- Presses an aluminium profile against a fence while it is milled. The profile may be thin-walled, and is often oily.
- Behind: the end of a 16 mm piston rod with an M10 thread 16 mm deep. An M10 × 20 cap screw, its head 16 mm wide and 10 high, comes in from the front.
- In front: a rubber washer, 40 mm outside, 20 mm inside and 2 mm thick, bonded on.
- The rod's axis runs 25 mm above the rests on which the bar lies. The pad must not touch them, yet must grip from 5 mm above them.
- Length from rod to washer: 18 to 25 mm.
- Force 980 N, at every clamping.
- 300 a year.

A round pad needs no alignment on its rod, so it is turned from 6061 bar, 44 mm in diameter and 20 mm long.

With the axis 25 mm up, the 22 mm radius clears the rests by 3 mm. A 2 mm chamfer reduces the front to a 40 mm flat, exactly the washer's size. The rubber then begins 5 mm above the rests, as asked. Where the bar covers it fully, it spreads 980 N over π/4 × (40² − 20²) = 942 mm², or about 1 MPa, too little to mark the surface.

The pad doesn't spare a thin wall from bending, though, as the wall still carries the whole force. If it is wide between its webs and 1.5 mm thick, the stress along them is about F/t² = 980/1.5² = 436 MPa, and 6063-T6 may yield at 170 MPa. Where such a wall is thinner than √(980/170) = 2.4 mm, the profile needs a close-fitting block inside it, in line with the pad, before it is clamped.

The screw head must never touch the bar. It sits in a counterbore 18 mm wide and 11 mm deep, 1 mm below the face and inside the washer's hole. Beneath it 9 mm of metal remain, so the screw reaches 11 mm into the rod.

The model, in FreeCAD:

```python
"""Jaw pad. Z is the rod's axis: the rod ends at z = 0, and the washer lies toward +Z."""

import math
import FreeCAD as App
import Part
from FreeCAD import Vector

CLEAR = {3: 3.4, 4: 4.5, 5: 5.5, 6: 6.6, 8: 9, 10: 11, 12: 13.5, 14: 16}  # ISO 273 clearance holes
SINK = {4: (8, 5), 5: (10, 7), 6: (11, 7), 8: (14, 9), 10: (18, 11)}  # counterbores: diameter, depth
JAW_D = 44
JAW_T = 20


def holes(shape, points, d, start, end):
    for x, y in points:
        shape = shape.cut(Part.makeCylinder(d / 2, abs(end - start), Vector(x, y, min(start, end))))
    return shape


def sunk_holes(shape, points, size, start, end):
    """Clearance holes with a counterbore at the start, for cap screws."""
    shape = holes(shape, points, CLEAR[size], start, end)
    return holes(shape, points, SINK[size][0], start, start + math.copysign(SINK[size][1], end - start))


def turned(profile):
    """Revolves a profile of (radius, z) about Z."""
    corners = [Vector(r, 0, z) for r, z in profile]
    face = Part.Face(Part.makePolygon(corners + corners[:1]))
    return face.revolve(Vector(0, 0, 0), Vector(0, 0, 1), 360)


MIDDLE = [(0, 0)]


def make_jaw_pad():
    pad = turned([(0, 0), (JAW_D / 2, 0), (JAW_D / 2, JAW_T - 2), (JAW_D / 2 - 2, JAW_T), (0, JAW_T)])
    return sunk_holes(pad, MIDDLE, 10, JAW_T, 0)


result = make_jaw_pad()
Part.show(result)
```
